This plate closes the connector box at the back of a robot base and carries everything electrical there. Quantity: 400 a year.

The box's rear face is 168 mm high, 202 mm wide at its foot and 195 mm at its top. Measured from the middle of the face, it has M4 threads at ±91/±76 and 0/±77 mm. A flat gasket lies between.

Outside sit two upright heavy-duty sockets, 57 mm wide over their levers. Each needs an opening of 35 × 66 mm and four M4 screws at ±16/±41.5 mm from its centre. Inside sit:
- a circuit board on five M3 standoffs, at ±70/±17 mm and its centre;
- a battery, 32 mm wide, on two M3 screws 68 mm apart;
- an earth bar, 8 mm wide, on two M4 screws 64 mm apart.

The inside parts must pass a 170 mm wide opening. People pull hard on the plugs. The area is dusty and must meet IP54.

Seventeen screws and standoffs hold parts to this plate, and nuts behind it would be awkward under the board and battery. I therefore make it 6 mm thick in S235 and tap it directly. The sockets' M4 screws get 6 mm of thread, one and a half diameters, and the plate stays stiff when a plug is pulled. All seventeen threads run right through the plate, so the screws and standoffs are set with threadlocker, which also seals them against dust and splashes.

Outline, socket openings and corners are laser cut. The threads are drilled and tapped in a jig. The plate is then deburred and powder coated, with the threads plugged and the earth point masked.

It measures 195 × 166 mm, so it stays within the box's narrower top. The sockets stand 66 mm apart, which leaves 9 mm between their levers, and 21 mm above the middle. That frees the lower part for the board, centred 45 mm below the middle. The earth bar and the battery take the strips outside the sockets, at −76 and +66 mm, and both pass the 170 mm opening. Six plain 4.5 mm holes take the plate's own screws.

The model, in build123d:

```python
"""Connector plate."""

import math
from collections import namedtuple
from build123d import *

X, Y, Z = Vector(1, 0, 0), Vector(0, 1, 0), Vector(0, 0, 1)
PITCH = {3: 0.5, 4: 0.7, 5: 0.8, 6: 1, 8: 1.25, 10: 1.5, 25: 1.5, 32: 1.5, 40: 1.5}
TAP_DRILL = {3: 2.5, 4: 3.3, 5: 4.2, 6: 5, 8: 6.8, 10: 8.5, 32: 30.5}
CLEARANCE = {3: 3.4, 4: 4.5, 5: 5.5, 6: 6.6, 8: 9, 10: 11}
FOOT_H = 21
BOX_HALF = 101
BOX_TOP = 189
REAR_PLATE_T = 6
SOCKET_Y = (-33, 33)
SOCKET_Z = 126
SOCKET_CUT = (66, 35)
SOCKET_SCREWS = (83, 32)
BOARD_Z = 60
BOARD_HOLES = (140, 34)
BATTERY = (32, 56)
BATTERY_AT = (66, 128)
EARTH_AT = (-76, 128)
EARTH_BAR_SPAN = 64
Holes = namedtuple("Holes", "name spots out d depth thread thread_depth through reamed sunk pitch tip", defaults=(0, 0, False, False, None, 0, 140))


def on(at, out):
    """The plane through a point whose normal is out."""
    across = Y if abs(out.X) > 0.8 else X
    return Plane(origin=at, x_dir=across - out * across.dot(out), z_dir=out)


def place(at, out, turn=0):
    return on(at, out).location * Rot(0, 0, turn)


def corners(long, wide):
    return [(a * long / 2, b * wide / 2) for a, b in ((-1, -1), (1, -1), (1, 1), (-1, 1))]


def tapped(name, spots, out, size, depth, through=False):
    drilled_depth = depth if through else depth + round(3 * PITCH[size], 1)
    return Holes(name, [Vector(s) for s in spots], out, TAP_DRILL[size], drilled_depth, size, depth, through, pitch=PITCH[size])


def drilled(name, spots, out, d, depth, through=True, reamed=False, sunk=None):
    return Holes(name, [Vector(s) for s in spots], out, d, depth, 0, 0, through, reamed, sunk)


def revolved(points):
    """A solid of revolution about z through (radius, z)."""
    with BuildPart() as part:
        with BuildSketch(Plane.XZ):
            with BuildLine():
                Polyline(*points, close=True)
            make_face()
        revolve(axis=Axis.Z)
    return part.part


def hole_shape(h):
    r = h.d / 2
    if h.thread and h.through:
        return revolved([(0, 1), (h.thread / 2, 1), (h.thread / 2, -h.depth), (0, -h.depth)])
    mouth = (h.thread, h.thread_depth) if h.thread else h.sunk
    top = [(mouth[0] / 2, 1), (mouth[0] / 2, -mouth[1]), (r, -mouth[1])] if mouth else [(r, 1)]
    point = 0 if h.through else r / math.tan(math.radians(h.tip / 2))
    return revolved([(0, 1), *top, (r, -h.depth), (0, -h.depth - point)])


def drill(groups):
    tools = [place(spot, holes.out) * shape for holes, shape in zip(groups, map(hole_shape, groups)) for spot in holes.spots]
    if tools:
        add(tools, mode=Mode.SUBTRACT)


BOX_MIDDLE = (FOOT_H + BOX_TOP) / 2
REAR_PLATE_SPOTS = [*corners(182, 152), (0, -77), (0, 77)]
REAR_PLATE_SIZE = (2 * BOX_HALF - 7, BOX_TOP - FOOT_H - 2, 6)  # wide, high, corner radius
BATTERY_SPAN = BATTERY[1] + 12


def on_rear_plate(points, z=REAR_PLATE_T):
    return [(y, height - BOX_MIDDLE, z) for y, height in points]


SOCKET_SPOTS = [(middle + y, SOCKET_Z + z) for middle in SOCKET_Y for z, y in corners(*SOCKET_SCREWS)]
EARTH_SPOTS = [(EARTH_AT[0], EARTH_AT[1] + s * EARTH_BAR_SPAN / 2) for s in (-1, 1)]
BOARD_SPOTS = [(y, BOARD_Z + z) for y, z in corners(*BOARD_HOLES)] + [(0, BOARD_Z)]
BATTERY_SPOTS = [(BATTERY_AT[0], BATTERY_AT[1] + s * BATTERY_SPAN / 2) for s in (-1, 1)]
REAR_PLATE_HOLES = [tapped(name, on_rear_plate(spots), Z, size, REAR_PLATE_T, through=True)
                    for name, spots, size in (("sockets", SOCKET_SPOTS, 4), ("board and battery", BOARD_SPOTS + BATTERY_SPOTS, 3), ("earth bar", EARTH_SPOTS, 4))]
REAR_PLATE_HOLES.append(drilled("plate screws", [(*spot, REAR_PLATE_T) for spot in REAR_PLATE_SPOTS], Z, CLEARANCE[4], REAR_PLATE_T))


def connector_plate_outline():
    with BuildSketch() as outline:
        RectangleRounded(*REAR_PLATE_SIZE)
        with Locations(*[(y, SOCKET_Z - BOX_MIDDLE) for y in SOCKET_Y]):
            RectangleRounded(*SOCKET_CUT, 2, rotation=90, mode=Mode.SUBTRACT)
    return outline.sketch


outline = connector_plate_outline()
thickness = REAR_PLATE_T
holes = REAR_PLATE_HOLES

with BuildPart() as part:
    with BuildSketch():
        add(outline)
    extrude(amount=thickness)
    drill(holes)

result = part.part
```
